- Helps to cool the processor on a circuit board in a closed robot head without vents.
- Datum: the board's top face, at the processor's centre.
- Processor: 14 x 14 mm, 1.6 mm high, 1 W. The board's copper takes most of the heat; this part takes a share and evens out the hot spot.
- A soft thermal pad, 14 x 14 x 2 mm, 3 W/mK, lies on the processor and wants to be squeezed by about a fifth.
- Two of the board's own 2.2 mm screws, 16.5 mm to either side of the centre, may hold it.
- Beside one of these screws, flat cables up to 20 mm wide arrive, centred 15.5 and 17 mm to its left and right.
- 10,000 a year, middle-priced.

Two existing screws can hold it, so the shape is a hat: a top over the processor and a foot under each screw. It is blanked and bent from 0.8 mm aluminium sheet; a finned extrusion would need cutting and drilling as well.

The height sets the pressure. The underside is 3.2 mm above the board, and processor and pad measure 3.6, so the 2 mm pad is squeezed by 0.4 mm. Across it the drop is 0.0016 / (3 x 0.000196) = 2.7 K per watt.

The top is 34 x 21 mm. At 10 W/m²K and a 30 K rise, its 7 cm² shed only about 0.2 W, so the board's copper must indeed do the rest, and this needs a test. Black anodising helps it radiate.

The feet are 9 mm wide, which passes between the flat cables. The inner bend radius equals the sheet's thickness, so it doesn't crack.

CAD program (build123d, mm):

```python
"""Heat sink. A hat over the processor, under two of the main board's screws."""

from build123d import *

BIG, SMALL = 2.9, 2.2  # thread-forming screws
M3 = 3
CLEAR = {BIG: 3.2, SMALL: 2.5, M3: 3.4}
MAIN_SCREWS = ((0, -16.5), (0, 16.5), (-41, 0), (41, 0))
SINK_T = 0.8
SINK_H = 3.2
SINK_TOP = (34, 21)
SINK_FOOT_W = 9
UP = (Align.CENTER, Align.CENTER, Align.MIN)
SINK_STEP, SINK_END = MAIN_SCREWS[1][1] - 4.4, MAIN_SCREWS[1][1] + 3.4

middle = SINK_T / 2
with BuildPart() as sink:
    with BuildSketch(Plane.YZ):
        with BuildLine():
            FilletPolyline((-SINK_END, middle), (-SINK_STEP, middle), (-SINK_STEP, SINK_H + middle), (SINK_STEP, SINK_H + middle),
                           (SINK_STEP, middle), (SINK_END, middle), radius=SINK_T + middle)
        trace(line_width=SINK_T)
    extrude(amount=SINK_FOOT_W / 2, both=True)
    with BuildSketch(Plane.XY.offset(SINK_H)):
        RectangleRounded(*SINK_TOP, 2)
    extrude(amount=SINK_T)
    with Locations(*MAIN_SCREWS[:2]):
        Cylinder(CLEAR[SMALL] / 2, SINK_T, align=UP, mode=Mode.SUBTRACT)

result = sink.part
```
